A walking toy robot stands on four rollers, two in each foot. The sole is a tray whose ribs carry all pins in open notches. This part is the upper that closes it, 200,000 a year.

Heights are from the floor; lengths from the ankle pin; widths from the foot's middle.
- Sole rim: 6.5 high, 34 forward to 26.6 back, up to 17.7 each side.
- Roller axles, 2 mm: 5 high, 17 forward and 15.5 back, reaching 12.2 each side. The rollers on them fill 10.1 each side. The floor pushes them up.
- Pawl pivots: 9.6 high, 10.7 forward and 21.8 back.
- Ankle and link pins, 2 mm: 14 high, at 0 and 11 back, reaching 12.2 each side. The leg's hubs on them fill 10.1 each side and rock 6°.
- Sole screws, 2 mm, from below: 13.4 each side, 4 forward. Above each, the sole has a round socket for a peg, 4.4 mm wide, with its floor 4.8 high.
- Above 18.6, the foot must stay inside the calf's open end, 26 × 30 mm. The calf rocks with the hubs, and its front and back edges then dip to 17.
- Sideways push: 10 N.

All pins lie in notches that are open upward, so this part is their lid. The rollers matter most, because the toy's weight pushes their axles up into it. Ribs beside the rollers reach down to the axles and end in half-round seats. The same ribs pass just over the pawl pivots. The ankle and link pins are shut in by the instep itself, whose inner face lies 15 mm high beside the leg's opening.

That opening is 20.6 mm wide and 24.8 long, which lets the hubs rock. A collar in front of it stands up inside the calf and hides the gap.

Two pegs go down into the sole beside the pins. They locate the upper and take the screws, so a sideways push does not rest on the threads.

At the front corners the sole's rim steps outward. Toe blocks that reach only 11.5 each side, with a cap to match, would stand inside the rim and leave a slit up to 1 mm wide. So the toe blocks reach 12.4 each side, and the cap's two front corners on each side lie 13 wide at 28.9 forward and 15.2 wide at 27.2 forward. There they cover the rim's inner edge by 0.2 mm or more.

It is moulded in ABS with 1.3 mm walls and parts on its rim. Solid side plates would be 2.8 mm thick with the wall and 3.8 at their ribs. The low rails that run forward from them would be 2.6 mm thick with the wall. Both would show sink marks. So plates and rails are cored from inside, and 1.3 mm is left behind their faces. Two places on the plates stay thicker, and a faint sink is still possible there: the plates' ribs, 2.3 mm over a width of 2, and the plates' tops, which stand free above the instep and are 1.6 to 2 mm thick. Under the instep, the ribs beside the rollers are up to 1.6 mm thick at their roots, and the plastic above the pegs' screw holes is about 3.5 mm thick. Sinks are possible there too, the deepest above the pegs. The cores also part the two pegs from the side walls up to about 12 high. If one peg took the whole sideways push at its tip, it would bend with 10 N × 7.2 mm = 72 N mm. That is about 9 N/mm², a quarter of what ABS bears. The shape is symmetric, so one mould serves left and right feet.

CAD program (FreeCAD, mm):

```python
"""Foot. The upper, with ribbed side plates and the ankle's collar; its ribs shut the sole's bearings."""

import FreeCAD as App
import Part
from FreeCAD import Vector
from math import atan2, copysign, cos, degrees, radians, sin, tan

WALL = 1.3
DRAFT = 1.5
SKIN = 0
LEFT = 1
RIGHT = -1
CORNER = WALL / 2
PILOT = 1.6
BOSS = 4.4
HIP_Z = 96
LEG = 82
ANKLE_Z = HIP_Z - LEG
LINK_Y = 11  # the levelling link lies this far behind the leg lever
SHAFT = 2
RUNNING = 0.1
SHAFT_BORE = SHAFT + RUNNING
SOLE_Z = 1.6
SOLE_TOP = 6.5
ROLLER_YS = (-17, 15.5)
ROLLER_Z = 5
PAWL = (6.3, 4.6)  # its pivot, from the roller's axle
FOOT_RIB, FOOT_SCREWS = 10.3, [(13.4, -4), (-13.4, -4)]
SOLE_SEAT = SOLE_Z + 1.9


def spot(axis, u, v, w):
    """The point (u, v) of a view along axis, at w on that axis."""
    return Vector(*{"x": (w, u, v), "y": (u, w, v), "z": (u, v, w)}[axis])


def both(half):
    """A symmetric outline from its right half."""
    return half + [(-p[0], *p[1:]) for p in reversed(half) if p[0]]


def flipped(points, side):
    return [(side * p[0], *p[1:]) for p in points]


def oblong(u0, u1, v0, v1, r=0):
    return [(u0, v0, r), (u1, v0, r), (u1, v1, r), (u0, v1, r)]


def polar(r, angle, about=(0, 0)):
    return about[0] + r * cos(radians(angle)), about[1] + r * sin(radians(angle))


def bearing(a, b):
    return degrees(atan2(b[1] - a[1], b[0] - a[0]))


def anticlockwise(points):
    return points if sum(a[0] * b[1] - a[1] * b[0] for a, b in zip(points, points[1:] + points[:1])) > 0 else points[::-1]


def outline(points, axis, w, grow=0):
    """A closed wire through points (u, v) or (u, v, corner radius), grown outward."""
    points, corners, edges = anticlockwise(points), [], []
    for before, here, after in zip(points[-1:] + points[:-1], points, points[1:] + points[:1]):
        way = bearing(before, here)
        turn = (bearing(here, after) - way + 180) % 360 - 180
        tip = polar(grow / cos(radians(turn / 2)), way - 90 + turn / 2, here)
        r = max(here[2] + grow * copysign(1, turn), 0.1) if here[2:] and here[2] else 0
        run = r * tan(radians(abs(turn) / 2))
        sag = copysign(r / cos(radians(turn / 2)) - r, turn)
        corners.append((spot(axis, *polar(-run, way, tip), w), spot(axis, *polar(sag, way + 90 + turn / 2, tip), w),
                        spot(axis, *polar(run, way + turn, tip), w)))
    for (start, middle, end), following in zip(corners, corners[1:] + corners[:1]):
        if (end - start).Length > 1e-6:
            edges.append(Part.Arc(start, middle, end).toShape())
        edges.append(Part.LineSegment(end, following[0]).toShape())
    return Part.Wire(edges)


def prism(axis, points, a, b, draft=0, grow=0):
    """An outline drawn out from a to b, leaning in by draft."""
    base = outline(points, axis, a, grow)
    if not draft:
        return Part.Face(base).extrude(spot(axis, 0, 0, b - a))
    return Part.makeLoft([base, outline(points, axis, b, grow - abs(b - a) * tan(radians(draft)))], True, True)


def peg(axis, at, d, a, b, draft=0):
    """A round of diameter d at a that runs to b, leaning in by draft."""
    start, way, length = spot(axis, *at, a), spot(axis, 0, 0, b - a), abs(b - a)
    if draft:
        post = Part.makeCone(d / 2, d / 2 - length * tan(radians(draft)), length, start, way)
    else:
        post = Part.makeCylinder(d / 2, length, start, way)
    return post.rotated(start, way, 143)  # keeps the axles' seams out of their seats


def walls(axis, points, way=0, lean=DRAFT, at=0):
    """The planes along the sides of a convex outline that lies at `at`; they lean in toward `way`."""
    points, planes = anticlockwise(points), []
    for a, b in zip(points, points[1:] + points[:1]):
        normal = spot(axis, *polar(1, bearing(a, b) - 90), way * tan(radians(lean))).normalize()
        planes.append((normal, normal.dot(spot(axis, *a[:2], at))))
    return planes


def facets(planes, depth=SKIN, r=0):
    """The solid inside planes, or what lies depth under its skin, with edges rounded by r."""
    planes, faces = [(n, d - max(depth, r)) for n, d in planes], []
    for normal, distance in planes:
        middle = normal * distance
        across = normal.cross(Vector(0.36, 0.48, 0.8)).normalize() * 900
        up = normal.cross(across)
        ring = [middle + across, middle + up, middle - across, middle - up]
        for n, d in planes:
            if n is not normal:
                heights, cut = [n.dot(p) - d for p in ring], []
                for p, q, hp, hq in zip(ring, ring[1:] + ring[:1], heights, heights[1:] + heights[:1]):
                    if hp <= 0:
                        cut.append(p)
                    if hp * hq < 0:
                        cut.append(p + (q - p) * (hp / (hp - hq)))
                ring = [p for p, q in zip(cut, cut[1:] + cut[:1]) if (p - q).Length > 1e-5]
        if len(ring) > 2:
            faces.append(Part.Face(Part.makePolygon(ring + ring[:1])))
    core = Part.Solid(Part.Shell(faces))
    return core.makeOffsetShape(r - depth, 1e-4) if r > depth else core


def hollowed(planes, depth, r):
    """A faceted body of a shell: the edges of its skin are rounded by r, and the corners of its room by CORNER."""
    return facets(planes, depth, depth + CORNER if depth >= WALL else r)


def handed(part, side):
    return part if side == LEFT else part.mirror(Vector(0, 0, 0), Vector(1, 0, 0))


def bosses(axis, places, face, way, d=BOSS):
    """Posts that start at face and run into the wall."""
    return [peg(axis, at, d, face, face + way * 40, -0.5) for at in places]


def pilots(axis, places, face, end):
    return [peg(axis, at, PILOT + 0.06, face, end, 0.55) for at in places]


def on_side(side, planes):
    return [(Vector(side * n.x, n.y, n.z), d) for n, d in planes]


def face_through(a, b, c, out):
    """The plane through three points that looks toward out."""
    a, b, c = Vector(*a), Vector(*b), Vector(*c)
    normal = (b - a).cross(c - a).normalize()
    normal = normal * copysign(1, normal.dot(Vector(*out)))
    return normal, normal.dot(a)


SOLE = [(12.6, -34, 0.8), (13.4, -29.4), (15.9, -27.6, 1), (17.7, -13, 12), (17.7, 19, 6), (13.5, 26.6, 3)]
INSTEP_Z = ANKLE_Z + SHAFT_BORE / 2 + WALL


def rib_steps(gap=0):
    """The line on which the ribs of sole and upper meet: through the rollers' axles, and over the other pins."""
    (toe, heel), top = ROLLER_YS, SHAFT_BORE / 2
    pawl = ROLLER_Z + PAWL[1] + top
    return [(toe - 4, ROLLER_Z), (toe + 3 - gap, ROLLER_Z), (toe + 3.3 - gap, pawl), (-6.6 - gap, pawl), (-6.3 - gap, ANKLE_Z + top),
            (heel - 2.2 + gap, ANKLE_Z + top),
            (heel - 2 + gap, ROLLER_Z), (heel + 3 - gap, ROLLER_Z), (heel + 3.3 - gap, pawl), (heel + 8.5, pawl)]


def foot_ribs(section, sides):
    """A rib on each side of the rollers, from its drafted section and its outlines seen from the side."""
    bar = prism("y", section, -30, 30)
    left = [rib for side in sides for rib in bar.common(prism("x", side, FOOT_RIB - 1, 13)).Solids]
    return [handed(rib, hand) for rib in left for hand in (LEFT, RIGHT)]


def foot_bodies(depth):
    """Instep, toe cap, two toe blocks and the bridge between them. Cap and blocks stand on the sole's rim."""
    base = SOLE_TOP
    instep = walls("z", both([(11.8, -26.6), (14.6, -24), (16.4, -12), (16.4, 19), (12.6, 26)]), 1, 4, base)
    instep += walls("x", [(-29, 2), (32, 2), (32, 10), (15, INSTEP_Z), (-6, INSTEP_Z), (-24.4, 14.8), (-29, 6)])
    instep += [face_through((hand * 11.6, -25, 14.6), (hand * 12.8, -11, 16.6), (hand * 15.6, -19, 8), (hand, 0, 0.3))
               for hand in (LEFT, RIGHT)]
    toes = walls("z", oblong(4.1, 12.4, -33, -21), 1, 4, base) + walls("x", [(-36, 2), (-20, 2), (-20, 14.6), (-36, 10)])
    bridge = walls("z", oblong(-9, 9, -32.2, -21), 1, 8, base) + walls("x", [(-36, 2), (-20, 2), (-20, 11.8), (-36, 9.4)])
    cap = walls("z", both([(13, -28.9), (15.2, -27.2), (14.2, -19)]), 1, 10, base) + walls("x", [(-36, 2), (-18, 2), (-18, 14.6), (-36, 12.8)])
    return [hollowed(instep, depth, 0.9), hollowed(cap, depth, 0.7), hollowed(bridge, depth, 0.5),
            *(hollowed(on_side(hand, toes), depth, 0.6) for hand in (LEFT, RIGHT))]


def foot_opening():
    return prism("z", oblong(-FOOT_RIB, FOOT_RIB, -10.4, LINK_Y + 3.4, 1), 12.5, 18, -1)


steps = rib_steps(0.2)
lines = steps[:4], steps[5:] + [(SOLE[-1][1], steps[-1][1])]
section = [(FOOT_RIB + 0.25, 4), (FOOT_RIB + 1.45, 4), (FOOT_RIB + 1.7, 19), (FOOT_RIB, 19)]
caps = foot_ribs(section, [line + [(line[-1][0] + 0.3, 19), (line[0][0] - 0.3, 19)] for line in lines])
ear = walls("x", [(-13, 3), (12, 3), (8, 18), (-3, 18), (-10, 12)]) + walls("y", [(15.2, 2), (18, 2), (17.2, 19), (15.7, 19)])
# The plate's core has the plate's outer face, but its top follows the groove between plate and instep
ear_core = walls("x", [(-13, 3), (12, 3), (8.6, 15.6), (4.3, 15.6), (-10.3, 11.1)])
ear_core += walls("y", [(11, 2), (18, 2), (17.2, 19), (11, 19)])
rail = walls("z", [(11.5, -26.6), (15.7, -26.6), (17.5, -13), (17.5, -6), (11.5, -6)], 1, 3, SOLE_TOP)  # it starts inside the instep
rail += walls("x", [(-28, 3), (-5, 3), (-5, 12), (-28, 7.2)])
details = [facets(on_side(hand, planes), r=0.4) for hand in (LEFT, RIGHT) for planes in (ear, rail)]
cores = [facets(on_side(hand, planes), WALL) for hand in (LEFT, RIGHT) for planes in (ear_core, rail)]  # they leave WALL behind the faces
details += [prism("z", flipped(oblong(17, 18.9, y - 1, y + 1, 0.5), hand), 5, top, 3) for hand in (LEFT, RIGHT)
            for y, top in ((-4, 12.6), (-1, 14), (2, 14), (5, 12.6))]
collar = both([(0, 12.5), (6, 12.1, 5), (8.4, 10.8), (9.7, 10.8), (9.7, 12, 0.5), (6.5, 13.6, 6), (0, 14)])
details.append(prism("z", [(x, -y, *r) for x, y, *r in collar], 15.4, 21.5, 1.5))
axles = [peg("x", (y, ROLLER_Z), SHAFT_BORE, -13, 13) for y in ROLLER_YS]

skins = foot_bodies(SKIN) + details
part = skins[0].multiFuse(skins[1:])
rooms = foot_bodies(WALL) + cores
room = rooms[0].multiFuse(rooms[1:]).cut(caps + bosses("z", FOOT_SCREWS, SOLE_TOP, 1, BOSS - 0.2))
part = part.cut(room.Solids)
part = part.common(Part.makeBox(100, 100, 40, Vector(-50, -50, SOLE_TOP)))
feet = [peg("z", at, BOSS - 0.3, SOLE_TOP + 0.5, SOLE_SEAT + WALL) for at in FOOT_SCREWS]
below = Part.makeBox(100, 100, 20, Vector(-50, -50, SOLE_TOP + 0.5 - 20))
feet += [solid for cap in caps for solid in cap.common(below).Solids]  # their half-round seats stand on the axles
part = part.multiFuse(feet).removeSplitter()
part = part.cut([foot_opening(), *axles, *pilots("z", FOOT_SCREWS, SOLE_Z + 3, 12.5)])

result = part.removeSplitter()
Part.show(result)
```
